If a drive of a motion platform coasts past its low end, its crank must be caught softly. Each drive has two cranks, and one buffer stands before each.

- Seat: an upright steel wall, 30 mm high and 48 mm wide. Its lower 15 mm is the back of a notch in a crossbar, 50 mm wide and 9 to 14 mm deep; its upper 15 mm is a block on top of the bar. Distances count from this wall and from the bar's underside.
- The crank's tip is 44 mm wide: two 8 mm plates with flat ends, and between them a round housing that just reaches these flats. At first contact the flats lie on the line from 12.7 mm out at height 30 to 23.4 mm out at height 9.
- Energy: 9 J for each buffer, within 10 mm of travel.
- The gears allow 225 N m for each crank. The contact acts about 90 mm from the shaft, so the force may reach 2.5 kN.
- Normal strokes end 1.2° before contact.
- 360 a year, indoors.

Stopping 9 J in 9 mm takes 1 kN on average, and the peak must stay under 2.5 kN. That calls for a thick block of elastomer that stiffens as it closes. I choose polyurethane of 70 Shore A. By estimate it stops the crank in 9 mm with about 2.4 kN at the peak; a drop test must confirm this.

The front is bevelled by 27°, parallel to the flats of the crank's plates when they meet. They touch over almost the flats' full length, and no corner digs in first. The crank reaches below the bar's top, so the buffer goes on down through the notch to the underside. Below 9 mm its front runs back to the bar's edge.

The section is the same all along, so bevelled strip is simply cut to 48 mm. That covers the 44 mm tip and leaves 1 mm of play at each side of the notch. The flat back is glued to the wall.

The part in OpenSCAD (millimetres):

```openscad
// Stop buffer. 70 Shore A, 8 MPa. A leg's two take the 18 J of a drive that coasts in at 197 deg/s in 6 degrees (9 mm), with 430 N m at most; 3 mm are then left to the steel.

$fn = 96;

CRANK = 128;
CRANK_STOP = 18;
CHEEK_FOOT = -138;
PLATE_T = 15;
BAR_EDGE = 69;
STOP_AT = [83, 85];
STOP_BLOCK = [5, 48, 15];
BUFFER_TOE = 9;
TIP_AF = 56;

// A point of the buffer's face, which lies parallel to the facet of the crank's tip; from the block's face and the plate's underside.
function on_buffer(height) =
    let (slant = 45 - CRANK_STOP, facet = CRANK * cos(45) + TIP_AF / 2)
    [(facet + (CHEEK_FOOT - PLATE_T + height) * sin(slant)) / cos(slant) - STOP_AT[0], height];

BUFFER_HEIGHT = PLATE_T + STOP_BLOCK[2];
BUFFER = [
    [0, 0],
    [0, BUFFER_HEIGHT],
    on_buffer(BUFFER_HEIGHT),
    on_buffer(BUFFER_TOE),
    [BAR_EDGE - STOP_AT[0], 0]
];

rotate([90, 0, 0])
    linear_extrude(height = STOP_BLOCK[1], center = true)
        polygon(BUFFER);
```
